Please design the bowl of a reusable filtration funnel. It must take a 250 ml sample with room to spare and show 100 and 250 ml.

It stands on a steel foot whose neck is 47 mm across. On the neck's top face is a pilot, 44.9 mm in diameter and 1 mm high. The foot itself holds 20 ml below the bowl, and this counts towards the marks.

A silicone lid closes the top. It has a recess 81.2 mm across and 0.8 mm deep, above a bead of 80.4 mm that must catch under the bowl's edge. A clamp handle, when open, rests lightly against the outside.

Users pour from above, may press 40 N on the rim, wipe the bowl clean and autoclave it at 121 °C. Samples must not lodge in corners. 1,000 a year.

I spin the bowl from 1 mm 316 sheet. Turning it from bar would cut nearly all the metal away, and press tools are hard to justify for 1,000 a year.

The floor has a 45 mm hole that drops over the 44.9 mm pilot, with a flat ring round it that rests on the neck. The pilot ends flush inside, so the weld can be fused through and polished. From there the wall opens in a cone with generous radii, 18 mm at the widest turn, which suits spinning and leaves no corner for residue.

The straight part is 78 mm outside and 76 mm inside, or 4.5 ml per millimetre. With the foot's 20 ml, the marks come 23.7 and 56.8 mm above the floor's underside. They are etched inside, 0.05 mm deep. The bowl is 85 mm high, so 28 mm remains above the upper mark.

The rim flares to 81 mm. It stiffens the edge and gives the lid's bead something to catch.

The part in OpenSCAD (millimetres):

```openscad
// Funnel bowl.

$fn = 180;

NECK_D = 47;
BOWL_HOLE = 45;
BOWL_D = 78;
BOWL_H = 85;
BOWL_T = 1;
BOWL_RIM_D = 81;
BOWL_MARKS = [23.7, 56.8];  // 100 and 250 ml, inside

BOWL_LINE = [
    [BOWL_HOLE / 2, BOWL_T / 2],
    [NECK_D / 2 + 1, BOWL_T / 2],
    [(BOWL_D - BOWL_T) / 2, 16],
    [(BOWL_D - BOWL_T) / 2, BOWL_H - 2.4],
    [BOWL_RIM_D / 2 - 0.35, BOWL_H - 0.35]
];
BOWL_RADII = [3, 18, 3];

function heading(a, b) = atan2(b[1] - a[1], b[0] - a[0]);
function along(h) = [cos(h), sin(h)];
function left(h) = [-sin(h), cos(h)];

// A rounded corner at b, as [point, normal] pairs.
function bend(a, b, c, r) =
    let (
        h0 = heading(a, b),
        turn = heading(b, c) - h0,
        side = sign(turn),
        start = b - r * tan(abs(turn) / 2) * along(h0),
        centre = start + side * r * left(h0),
        steps = ceil(3 * sqrt(r))
    )
    [for (i = [0 : steps])
        let (n = left(h0 + turn * i / steps))
        [centre - side * r * n, n]];

// The section of a bent sheet, from the corners of its middle line.
module folded(line, thickness, radii) {
    last = len(line) - 1;
    path = concat(
        [[line[0], left(heading(line[0], line[1]))]],
        [for (i = [1 : last - 1])
            each bend(line[i - 1], line[i], line[i + 1], radii[i - 1])],
        [[line[last], left(heading(line[last - 1], line[last]))]]
    );
    polygon(concat(
        [for (p = path) p[0] - p[1] * thickness / 2],
        [for (i = [len(path) - 1 : -1 : 0])
            path[i][0] + path[i][1] * thickness / 2]
    ));
}

// The half section of a ring or groove.
module band(inner, outer, z0, z1) {
    translate([inner / 2, z0])
        square([(outer - inner) / 2, z1 - z0]);
}

difference() {
    rotate_extrude()
        folded(BOWL_LINE, BOWL_T, BOWL_RADII);
    for (z = BOWL_MARKS)
        rotate_extrude(angle = 60)
            band(BOWL_D - 3 * BOWL_T, BOWL_D - 2 * BOWL_T + 0.1, z - 0.3, z + 0.3);
}
```
